In a delta-connected transformer, this conductor takes 41.7 A from the end of one coil's aluminium secondary to the aluminium terminal tab of the next coil on its right. From the first limb's axis and the coil's top, the last turn is 7 mm high and lies 10 to 17 mm down, 82.5 mm forward, in a cooling duct 10 mm deep; the tab's flat top is 87.5 mm up, 127 to 139 mm forward and 112 to 136 mm to the right, where another lead already takes 127.5 to 134.5. On the way it must clear a coil block that reaches 6 mm to the right and a primary lead that rises 22 to 28 mm to the right, 93.5 mm forward; sleeving will insulate it from 1 to 60 mm above the coil, and 800 are made a year.

Turn and tab are both aluminium, so the lead is aluminium 1350 too, and is welded to them. A section of 10 × 3 mm carries 41.7 / 30 = 1.4 A/mm².

The sideways step is cut in the flat by laser, so a single bend finishes the part. The foot reaches 17 mm down, past the collar and over the full height of the last turn. It is 3 mm thick and leaves 7 mm of the duct open. Centred 13 mm to the right, it passes the block with 2 mm to spare.

The crossing lies 10 to 20 mm above the coil. All of it is then inside the sleeved length, and it passes 8 mm behind the primary's lead.

At 117 mm to the right the lead rises again and bends forward, at 4 mm inside radius, onto the tab. It covers 112 to 122 mm there, 5.5 mm from the lead already in place, and stops at 139 mm, where the tab's flat ends. That leaves a seat 12 mm long to weld.

The part in FreeCAD (millimetres):

```python
"""Finish lead. Ends on the next coil's X tab, beside that coil's start lead."""

import math

import FreeCAD as App
import Part
from FreeCAD import Vector

CORE_Z = 110
LIMB_W = 60
LIMB_PITCH = 144
WINDOW_H = 228
LOWER_YOKE_Z = CORE_Z + LIMB_W / 2
UPPER_YOKE_Z = LOWER_YOKE_Z + WINDOW_H + LIMB_W
WINDOW_Z = (LOWER_YOKE_Z + UPPER_YOKE_Z) / 2
COIL_H, COLLAR_H, DUCT = 216, 10, 10
BORE_W, BORE_D, BORE_R = 62, 111, 2
LAYERS = {  # from the limb outward: the duct under the layer, and its build
    "tube": (0, 2),
    "LV inner": (0, 7.5),  # two layers
    "LV outer": (DUCT, 7.5),  # two layers
    "barrier": (DUCT, 1),
    "HV inner": (0, 9.5),  # four layers
    "HV outer": (DUCT, 7),  # three layers; the last runs downward, and is tapped at every fifth turn from the 70th
}
LV_WIRE = (7, 3)
STICK_W = 8
COIL_Z = WINDOW_Z - COIL_H / 2
COIL_TOP = COIL_Z + COIL_H
BAR_H = 35
BAR_T = 12
BAR_Y = 132
BAR_Z = 452
TAB_T = 5
X_TAB_W = 24
X_TAB_X = -20
LEAD_W, LEAD_T, LEAD_X, LEAD_BEND, LEAD_CORNER = 10, 3, 13, 4, 2
LEAD_LAP = COLLAR_H + LV_WIRE[0]  # down into the duct, onto a layer's last turn
LEAD_RUN = 15  # the finish leads cross over this far above the coils
FINISH_X = LIMB_PITCH + X_TAB_X - (X_TAB_W - LEAD_W) / 2
TAB_FACE = BAR_Y + BAR_T + TAB_T
TAB_TOP = BAR_Z + BAR_H / 2 + 2 * TAB_T
LEAD_END = BAR_Y + BAR_T - TAB_T
LEAD_H = TAB_TOP - COIL_TOP


def rounded(corners):
    """Face inside a closed outline, given as its corner points and their radii."""
    spans = []
    for i, (point, radius) in enumerate(corners):
        a = (point - corners[i - 1][0]).normalize()
        b = (corners[(i + 1) % len(corners)][0] - point).normalize()
        half = a.getAngle(b) / 2
        setback = radius * math.tan(half) if radius else 0
        middle = point + (b - a).normalize() * (radius / math.cos(half) - radius) if radius else None
        spans.append((point - a * setback, middle, point + b * setback))
    edges = []
    for i, (start, middle, end) in enumerate(spans):
        edges.append(Part.LineSegment(spans[i - 1][2], start).toShape())
        if middle:
            edges.append(Part.Arc(start, middle, end).toShape())
    return Part.Face(Part.Wire(edges))


def bent(normal, middle, t, r):
    """Section of a sheet, t thick, bent at inside radius r along the corners of its middle line."""
    ways = [(b - a).normalize() for a, b in zip(middle, middle[1:])]
    left, right = [], []
    for point, a, b in zip(middle, ways[:1] + ways, ways + ways[-1:]):
        across = normal.cross(a + b) * (t / 2 / (1 + a.dot(b)))
        turn = a.cross(b).dot(normal)
        bend = abs(turn) > 1e-6
        left.append((point + across, r + t * (turn < 0) if bend else 0))
        right.append((point - across, r + t * (turn > 0) if bend else 0))
    return rounded(right + left[::-1])


def layer(name):
    """Width, depth and corner radius of a coil layer's inside and of its outside."""
    w, d, r = BORE_W, BORE_D, BORE_R
    for key, (duct, build) in LAYERS.items():
        if duct:
            r = STICK_W / 2  # it turns round the heads of the sticks
        inside = (w, d + 2 * duct, r)
        w, d, r = w + 2 * build, d + 2 * (duct + build), r + build
        if key == name:
            return inside, (w, d, r)


def face_y(name):
    """From the limb's axis to the outer face of a coil layer at front or back."""
    return layer(name)[1][1] / 2


def lead_section(name, t, grow):
    """Side view of a lead: from its foot up the face of a layer, then forward onto the tabs. With grow, of its sleeving."""
    y, z = -face_y(name) - t / 2, LEAD_H + t / 2
    middle = [Vector(0, y, -LEAD_LAP), Vector(0, y, z), Vector(0, -LEAD_END, z)]
    return bent(Vector(1, 0, 0), middle, t + 2 * grow, LEAD_BEND - grow)


def extrude_both(face, way):
    """Extrude a face by the vector way to each side."""
    return face.translated(way * -1).extrude(way * 2)


grow = 0
to_x = FINISH_X

front = [
    Vector(LEAD_X, 0, -LEAD_LAP),
    Vector(LEAD_X, 0, LEAD_RUN),
    Vector(to_x, 0, LEAD_RUN),
    Vector(to_x, 0, LEAD_H + LEAD_W),
]
side_view = extrude_both(lead_section("LV outer", LEAD_T, grow), Vector(LIMB_PITCH, 0, 0))
front_view = extrude_both(
    bent(Vector(0, -1, 0), front, LEAD_W + 2 * grow, LEAD_CORNER - grow), Vector(0, TAB_FACE, 0)
)
lead = side_view.common(front_view)

result = lead
Part.show(result)
```
